- Covers the satellite receiver on top of a drone's antenna mast. Radio signals from the sky must pass through it.
- Datum: the joint with the dish below is z = 0, on the dish's vertical axis.
- The dish is 71 mm in outside diameter. A locating lip, 57.6 to 60 mm in diameter, rises 1.6 mm above the joint.
- The receiver's antenna is 25 mm square and reaches z = 4.1.
- Screws come up through two 2.6 mm holes in the dish, 25.5 mm to either side of the axis. Their heads seat 2 mm below the joint.
- The joint is bedded in silicone against rain.
- Loads are handling and wind only. Mass at the end of the mast should be low.
- 60 a year.

Metal or carbon fibre would block the satellites, so the lid is nylon. PA12 is laser-sintered dome up, which makes the curved shell and its screw posts in one piece without a mould.

The outside continues the dish's 71 mm diameter and rises 12 mm in a smooth dome that sheds rain. A 1.6 mm wall keeps it light. Inside, the crown is 10.4 mm high, so the antenna has 6 mm of air above its middle and more than 3 mm above its corners.

A recess of 60.4 mm diameter, 2 mm deep, drops over the dish's lip with 0.2 mm of room all round. The rim is thickened there to leave a flat face for the silicone.

Two posts, 5.4 mm in diameter, stand over the dish's holes. Their 1.8 mm bores take 2.2 mm tapping screws from below, so no hole breaks the upper surface.

The part in CadQuery (millimetres):

```python
"""Mast lid."""

import cadquery as cq

GLUE_GAP = 0.4
MAST_WALL = 1.6
HEAD_R = 35.5
HEAD_RISE = 12
HEAD_LIP_R = 30
HEAD_SCREWS = ((25.5, 0), (-25.5, 0))


def posts(points, height, d):
    return cq.Workplane("XY").pushPoints(points).circle(d / 2).extrude(height)


CENTRE = [(0, 0)]


def head_top(inset=0.0):
    """The upper half of the lens-shaped head as a solid, about its own centre."""
    rim = HEAD_R - 2.5 * inset
    return (
        cq.Workplane("XZ")
        .moveTo(0, 0)
        .lineTo(0, HEAD_RISE - inset)
        .spline(
            [(20, 8.6 - inset), (rim, 0)],
            tangents=[(1, 0), (0.25, -1)],
            includeCurrent=True,
        )
        .close()
        .revolve(360, (0, 0, 0), (0, 1, 0))
    )


lip = (
    cq.Workplane("XZ")
    .polyline([(HEAD_LIP_R + 0.1, 0), (HEAD_R - 2, 0), (HEAD_LIP_R + 0.1, 3.2)])
    .close()
    .revolve(360, (0, 0, 0), (0, 1, 0))
)

lid = (
    head_top()
    .cut(head_top(MAST_WALL))
    .union(lip)
    .cut(posts(CENTRE, 2, 2 * HEAD_LIP_R + GLUE_GAP))
    .union(posts(HEAD_SCREWS, 5.6, 5.4))
    .cut(posts(HEAD_SCREWS, 5.2, 1.8))  # for 2.2 mm tapping screws
)

result = lid
```
